A farm drone of 95 kg stands on four legs, and this one, the front right, takes 470 N at the foot in a hard landing on rough, wet ground; 2,000 are needed a year. From the point on the ground under the aircraft's middle, x forward and y to the left, its upper end enters a 30.4 mm bore along x at y = -173, z = 499.5, which opens forward at x = 215, has an M5 cross bolt at x = 150 and is crossed by another part's upright M6 bolt at x = 100, which the leg must stop short of. Its lower end enters another 30.4 mm bore along x at y = -325, z = 272, from x = 112 back to the rear leg's end at x = 64, with an upright M6 bolt at x = 100; an M6 tie rod crosses at x = 188, z = 225, and the foot must touch the ground at least 400 mm ahead.

Both ends are round bores of one size, so a single bent tube can run from one to the other and form the foot on its way. I use 6061, 30 x 1.5 mm.

The foot touches the ground from about x = 354 to 467. A landing at its front end acts 294 mm from the upper bore's mouth: 470 N × 0.294 m = 138 N m, or 151 MPa on 912 mm³, against about 240 at yield. That leaves out the help of the lower end.

From the knee on, everything lies in one upright plane at y = -325; only the thigh splays out to it. All five bends have a 60 mm radius. Two diameters is tight for aged 6061, so the tube is bent soft on a mandrel, freshly solution-treated, and aged to T6 afterwards; annealed tube would not harden by ageing alone. The holes for both bolts and the tie rod are drilled in a jig after that, so they match their neighbours in spite of springback.

CAD program (build123d, mm):

```python
"""Front leg right."""

import math
from typing import NamedTuple
from build123d import *

AXIS_Z = 595  # arm axes above the floor
GASKET = 1
FRAME_H = 43
BELLY_T = 2.5
BREATHER_D = 32
BEAM = 30
REST_X = -92
RAIL = 38
RAIL_Y = 173
RAIL_Z = AXIS_Z - FRAME_H - GASKET - BELLY_T - BEAM - RAIL / 2
RAIL_BOLT, LEG_TAIL = 150, 35
LEG_D = 30
LEG_WALL = 1.5
LEG_BEND = 60
TRACK = 325
ARCH_X, ARCH_Z, ARCH_BOLT, ARCH_GAP = 68, 272, 32, 8
FRONT_LEG = [(262, RAIL_Z), (574, 136), (501, LEG_D / 2), (321, LEG_D / 2), (158, ARCH_Z)]  # hip, knee, toe, heel, arch
REAR_LEG = [(-186, RAIL_Z), (-507, 122), (-442, LEG_D / 2), (-252, LEG_D / 2), (-14, ARCH_Z)]
SADDLE_R = 18
TIE_Z = 225
PITCH = {3: 0.5, 4: 0.7, 5: 0.8, 6: 1, 8: 1.25, BREATHER_D: 1.5}
CLEAR = {3: 3.4, 4: 4.5, 5: 5.5, 6: 6.6, 8: 9}
CUT = Mode.SUBTRACT


def tan(degrees):
    return math.tan(math.radians(degrees))


def polar(radius, degrees):
    return radius * math.cos(math.radians(degrees)), radius * math.sin(math.radians(degrees))


def on_line(a, b, height):
    """The point of the line through a and b that lies at this height."""
    return a[0] + (b[0] - a[0]) * (height - a[1]) / (b[1] - a[1]), height


def level(z):
    return Plane.XY.offset(z)


def upright(origin, heading, lean=0):
    """A wall's plane: it faces the heading, looks upward by lean, and its y runs up."""
    c, s = polar(1, heading)
    return Plane(origin, x_dir=(-s, c, 0), z_dir=(c, s, tan(lean)))


def outline(plane, points, radius=0, inset=0):
    with BuildSketch(plane) as sketch:
        turn = sum(a[0] * b[1] - a[1] * b[0] for a, b in zip(points, points[1:] + points[:1]))
        Polygon(*(points if turn > 0 else points[::-1]), align=None)
        if inset:
            offset(amount=-inset, kind=Kind.INTERSECTION)
        if radius:
            fillet(sketch.vertices(), radius)
    return sketch.sketch


class Holes(NamedTuple):
    """A pattern of holes that enter through a plane. It places their screws and nuts too."""
    plane: Plane
    points: list
    d: float
    depth: float
    tapped: bool = False
    blind: bool = False
    sink: float = 0

    def places(self, lift=0):
        return [self.plane.location * Pos(x, y, lift) for x, y in self.points]

    def behind(self, depth):
        return [place * Rot(180, 0, 0) for place in self.places(-depth)]

    def through(self, thickness, d=None):
        """The clearance holes of the piece that lies on these."""
        return Holes(self.plane.offset(thickness), self.points, d or (CLEAR[self.d] if self.tapped else self.d), thickness)

    @property
    def core(self):
        return self.d - PITCH[self.d] if self.tapped else self.d

    @property
    def drilled(self):
        return self.depth + 3 * PITCH[self.d] if self.tapped and self.blind else self.depth


def drill(*patterns):
    for holes in patterns:
        radius, core = holes.d / 2, holes.core / 2
        mouth = [(holes.sink / 2, 0.5), (holes.sink / 2, 0), (radius, radius - holes.sink / 2)] if holes.sink else [(radius, 0.5)]
        if holes.blind:
            pilot = [(core, -holes.depth), (core, -holes.drilled)] if holes.tapped else []
            end = [(radius, -holes.depth), *pilot, (0, -holes.drilled - 0.6 * core)]
        else:
            end = [(radius, -holes.depth - 0.5), (0, -holes.depth - 0.5)]
        bit = Solid.revolve(outline(Plane.XZ, [(0, 0.5), *mouth, *end]).face(), 360, Axis.Z)
        add([bit.moved(place) for place in holes.places()], mode=CUT)


SADDLE_BOLTS = Holes(level(SADDLE_R), [(-ARCH_BOLT, 0), (ARCH_BOLT, 0)], CLEAR[6], 2 * SADDLE_R)


def drilled(blank, *patterns):
    with BuildPart() as piece:
        add(blank)
        drill(*patterns)
    return piece.part


def leg_path(front, side):
    """From inside the rail, which has the upper bore, to the middle of the arch. The thigh splays out; foot and arch stand in one upright plane."""
    (hip_x, hip_z), *lower = FRONT_LEG if front else REAR_LEG
    way = 1 if front else -1
    return [((RAIL_BOLT if front else REST_X) - way * LEG_TAIL, side * RAIL_Y, hip_z), (hip_x, side * RAIL_Y, hip_z), *[(x, side * TRACK, z) for x, z in lower], (ARCH_X + way * ARCH_GAP / 2, side * TRACK, ARCH_Z)]


TIE_X = [on_line(*leg[-2:], TIE_Z)[0] for leg in (REAR_LEG, FRONT_LEG)]


def leg_holes(front, side):
    """A cross bolt holds the front leg in the rail, an upright bolt the rear one."""
    cross = Holes(upright((RAIL_BOLT, side * (RAIL_Y + LEG_D / 2), RAIL_Z), side * 90), [(0, 0)], CLEAR[5], LEG_D)
    return [cross if front else Holes(level(RAIL_Z + LEG_D / 2), [(REST_X, side * RAIL_Y)], CLEAR[6], LEG_D),
            Holes(upright((TIE_X[front], side * (TRACK + LEG_D / 2), TIE_Z), side * 90), [(0, 0)], CLEAR[6], LEG_D),
            Holes(level(ARCH_Z + LEG_D / 2), [(ARCH_X + SADDLE_BOLTS.points[front][0], side * TRACK)], CLEAR[6], LEG_D)]


def bent(points, radius, diameter, wall=0):
    """A round bar or tube, bent through these corners."""
    with BuildPart() as bar:
        with BuildLine() as path:
            FilletPolyline(*points, radius=radius)
        with BuildSketch(Plane(points[0], z_dir=Vector(points[1]) - Vector(points[0]))):
            Circle(diameter / 2)
            if wall:
                Circle(diameter / 2 - wall, mode=CUT)
        sweep(path=path.wire())
    return bar.part


front = True
side = -1

result = drilled(bent(leg_path(front, side), LEG_BEND, LEG_D, LEG_WALL), *leg_holes(front, side))
```
